Left side plate of a welded robot frame carrying 250 kg indoors; 600 a year. Inner face x=0, outward positive; places are (y,z) from drive axle and floor, rear positive.

It ends at nose plates (−476.5,217), leaning back 4° upward, and (−481,174), 2.5° downward, and a tail plate at y=464.

Tabs 30 long, centred: 8 mm decks (−360/−240/260/380,159), ties (−130/115,276); 5 mm floors (−330/−230,82.5), (110/400,60.5), bulkheads (−182.5/202.5,120/270).

Three load bars, 40 wide, underside z=338: M6 at x=32, y=−280/0/280, up to 820 N each.

Drive bracket outside: M8 (−106/173.5,96/143).

Keep clear: drive unit, y=−75 to 45 up to z=160 (a round brake cover, 89 across, that rides 15 up and down about z=100, and the motor's 10 mm cable ahead of it), fitted from below; scan plane with its lining, z=178–213 ahead of y=−281.

M5: scanner (−436/−360,305), height adjustable ±2; battery keeper (180/370,268); cable clips (−98.5/−58.5,252). M4: controller (36/158,276). 25 mm grommets (−20/10/350,298). M12×1.5 socket (24,318).

Nearly everything in the frame meets this plate, so it should locate its neighbours by itself. I laser-cut it from 5 mm S235, which welds readily and takes M4 and M5 threads directly. The tab slots are 0.5 mm larger than the tabs.

One bend makes the seat for the load bars: a flange 48 mm wide, turned outward, with its top at 338. The end bars lie only 25 mm from its ends, so 820 N at its edge spreads over 83 mm there, against 116 at the middle bar, and the upright sees 820 × 45.5 × 6 / (83 × 25) = 108 MPa, under half of the steel's 235.

The drive unit comes from below, so its opening is an arch, open at the bottom, from y −84 to 52 and up to z 170, with 30 mm corners. A second notch, from 174 to 217, keeps the scan plane free. The scanner's holes are upright slots of 5.5 × 10, in which it is levelled. The M6 and M8 places get 8 and 10.5 mm holes for weld nuts. The socket's M12 hole comes within 4 mm of the bend, where a laser-cut one needs about 10 to stay round. So I leave it out of the laser's pattern, and have it drilled 10.5 and tapped M12×1.5 after bending, from the inner face, where the flange isn't in the way; the model shows the finished thread, at 12 mm. There is also a window of 180 × 70 towards the rear.

The part in CadQuery (millimetres):

```python
"""Left spine."""

import math
import cadquery as cq

NOSE = -490
TAIL = 473
SKIN = 4
UPPER_LEAN, LOWER_LEAN = 4, 2.5
SLOT_LOW = 181
SLOT_HIGH = 210
PLATE = 5
BEND_R = 5
DECK_T = 8
TAB_PLAY = 0.5
SPINE_X, SPINE_LOW, SPINE_TOP, BAR_SEAT, SEAT_HALF, SEAT_REACH = 112, 48, 322, 338, 305, 48
BACK_Y = TAIL - SKIN - PLATE
ARCH, ARCH_TOP, ARCH_R = (-84, 52), 170, 30
GAP_LOW = 174
GAP_HIGH = 217
GAP_END = -274
FRONT_WING = -185
REAR_WING = 200
WING_TABS = (120, 270)
FRONT_FLOOR_Z = 80
FRONT_FLOOR_TABS = (-330, -230)
BATTERY_FLOOR_Z = 58
BATTERY_FLOOR_TABS = (110, 400)
WELD_NUTS = {6: (11, 5, 8), 8: (14, 6.5, 10.5)}  # DIN 929: across flats, height, hole for the pilot
TIE_Y = (-130, 115)
TIE_Z = 272
CASTER_FRONT = -290
CASTER_REAR = 310
DECK_TABS = (-50, 70)
BAR_Y = (-280, 0, 280)
BAR_SCREW_X = 144
GROMMETS, GROMMET_D = [(-20, 298), (350, 298)], 25
CASTER_H = 155
CASE_SPAN = (-68, 135.5)
MOTOR_CABLE = 10
SIGNAL_CABLE = 6
GUIDE_OFF = 30
GUIDE_Y = (CASE_SPAN[0] - GUIDE_OFF, CASE_SPAN[1] + GUIDE_OFF)
BRACKET_Y = (GUIDE_Y[0] - 8, GUIDE_Y[1] + 8)
BRACKET_SCREWS = [(y, z) for y in BRACKET_Y for z in (96, 143)]
SCANNER_Y = -420
SCANNER_TOP = 272
CRADLE_Y = 22
ANGLE_SCREW_Z = 38
ANGLE_PITCH = 76
BATTERY = (200, 380, 175)
RAIL_H = 7
BATTERY_Z = BATTERY_FLOOR_Z + PLATE + RAIL_H
HOLD_GAP = 1
HOLD_Y = 275
HOLD_SCREW_Z = 22
HOLD_PITCH = 190
HOLD_Z = BATTERY_Z + BATTERY[2] + HOLD_GAP
PAYLOAD_SOCKET = (24, 318)
CLIP_Z, SPINE_CLIPS = 252, {"motor": (MOTOR_CABLE, -72, 1), "signals": (SIGNAL_CABLE, -87, -1)}
SAFETY_AT = (97, 276)
SAFETY_HOLES = 122
SAFETY_GROMMET = (10, 298)
CLEAR = {3: 3.4, 4: 4.5, 5: 5.5, 6: 6.6, 8: 9, 10: 11}
SIDES = (1, -1)


def tan(degrees):
    return math.tan(math.radians(degrees))


def clip_screw(d, at=0, way=1):
    return at + way * max(d / 2 + 8.5, 11.5)


def upper_y(z, inside=0):
    return NOSE + (z - SLOT_HIGH) * tan(UPPER_LEAN) + inside / math.cos(math.radians(UPPER_LEAN))


def lower_y(z, inside=0):
    return NOSE + (SLOT_LOW - z) * tan(LOWER_LEAN) + inside / math.cos(math.radians(LOWER_LEAN))


def corners(low, high):
    """Selects the upright edges between two (x, y) corners of a box."""
    return cq.selectors.BoxSelector((low[0] - 1, low[1] - 1, 0), (high[0] + 1, high[1] + 1, PLATE))


TAB_W = 30
ANGLE_SCREWS = [(SCANNER_Y + CRADLE_Y + s * ANGLE_PITCH / 2, SCANNER_TOP - PLATE + ANGLE_SCREW_Z) for s in SIDES]
HOLD_SCREWS = [(HOLD_Y + s * HOLD_PITCH / 2, HOLD_Z + HOLD_SCREW_Z) for s in SIDES]
SAFETY_SCREWS = [(SAFETY_AT[0] + s * SAFETY_HOLES / 2, SAFETY_AT[1]) for s in SIDES]

# Flat: x runs to the rear, y up, z out of the robot.
bend_z = BAR_SEAT - PLATE - BEND_R
upper, lower = 2 * SKIN + PLATE, SKIN + PLATE
deck_tabs = [(CASTER_FRONT - dy, CASTER_H + DECK_T / 2) for dy in DECK_TABS]
deck_tabs += [(CASTER_REAR + dy, CASTER_H + DECK_T / 2) for dy in DECK_TABS]
deck_tabs += [(y, TIE_Z + DECK_T / 2) for y in TIE_Y]
floor_tabs = [(y, FRONT_FLOOR_Z + PLATE / 2) for y in FRONT_FLOOR_TABS]
floor_tabs += [(y, BATTERY_FLOOR_Z + PLATE / 2) for y in BATTERY_FLOOR_TABS]
wing_tabs = [(y + PLATE / 2, z) for y in (FRONT_WING, REAR_WING) for z in WING_TABS]

spine = (
    cq.Workplane("XY")
    .polyline([
        (BACK_Y, SPINE_LOW),
        (BACK_Y, SPINE_TOP),
        (SEAT_HALF, SPINE_TOP),
        (SEAT_HALF, bend_z),
        (-SEAT_HALF, bend_z),
        (-SEAT_HALF, SPINE_TOP),
        (upper_y(SPINE_TOP, upper), SPINE_TOP),
        (upper_y(GAP_HIGH, upper), GAP_HIGH),
        (GAP_END, GAP_HIGH),
        (GAP_END, GAP_LOW),
        (lower_y(GAP_LOW, lower), GAP_LOW),
        (lower_y(125, lower), 125),
        (-430, FRONT_FLOOR_Z - 10),
        (FRONT_WING, FRONT_FLOOR_Z - 10),
        (-155, SPINE_LOW),
        # Room for the brake cover and the motor's cable.
        (ARCH[0], SPINE_LOW),
        (ARCH[0], ARCH_TOP),
        (ARCH[1], ARCH_TOP),
        (ARCH[1], SPINE_LOW),
    ])
    .close()
    .extrude(PLATE)
    .edges("|Z").edges(corners((GAP_END, GAP_LOW), (GAP_END, GAP_HIGH))).fillet(10)
    .edges("|Z").edges(corners((-430, SPINE_LOW), (-155, FRONT_FLOOR_Z - 10))).fillet(20)
    .edges("|Z").edges(corners((ARCH[0], ARCH_TOP), (ARCH[1], ARCH_TOP))).fillet(ARCH_R)
)

window = cq.Workplane("XY").box(180, 70, 4 * PLATE).edges("|Z").fillet(20).translate((345, 222, 0))

spine = (
    spine.cut(window)
    .pushPoints(deck_tabs).rect(TAB_W + TAB_PLAY, DECK_T + TAB_PLAY).cutThruAll()
    .pushPoints(floor_tabs).rect(TAB_W + TAB_PLAY, PLATE + TAB_PLAY).cutThruAll()
    .pushPoints(wing_tabs).rect(PLATE + TAB_PLAY, TAB_W + TAB_PLAY).cutThruAll()
    .pushPoints(ANGLE_SCREWS).slot2D(10, CLEAR[5], 90).cutThruAll()  # the scanner is levelled in these
    .pushPoints([(clip_screw(*clip), CLIP_Z) for clip in SPINE_CLIPS.values()]).circle(5 / 2).cutThruAll()
    .pushPoints(HOLD_SCREWS).circle(CLEAR[5] / 2).cutThruAll()
    .pushPoints(GROMMETS + [SAFETY_GROMMET]).circle(GROMMET_D / 2).cutThruAll()
    .pushPoints(BRACKET_SCREWS).circle(WELD_NUTS[8][2] / 2).cutThruAll()
    # M12 x 1.5 panel socket; not laser-cut, but drilled 10.5 and tapped after bending
    .pushPoints([PAYLOAD_SOCKET]).circle(12 / 2).cutThruAll()
    .pushPoints(SAFETY_SCREWS).circle(4 / 2).cutThruAll()
)

# seat for the load bars
inner, outer = BEND_R, BEND_R + PLATE
s45 = math.sqrt(0.5)
seat = (
    cq.Workplane("YZ", origin=(0, bend_z, 0))
    .moveTo(0, 0)
    .threePointArc((outer * s45, outer - outer * s45), (outer, outer))
    .lineTo(outer, SEAT_REACH)
    .lineTo(inner, SEAT_REACH)
    .lineTo(inner, outer)
    .threePointArc((inner * s45, outer - inner * s45), (0, PLATE))
    .close()
    .extrude(SEAT_HALF, both=True)
)

result = (
    spine.union(seat)
    .copyWorkplane(cq.Workplane("XZ", origin=(0, BAR_SEAT, 0)))
    .pushPoints([(y, BAR_SCREW_X - SPINE_X) for y in BAR_Y])
    .circle(WELD_NUTS[6][2] / 2)
    .cutBlind(PLATE + 1)
)
```
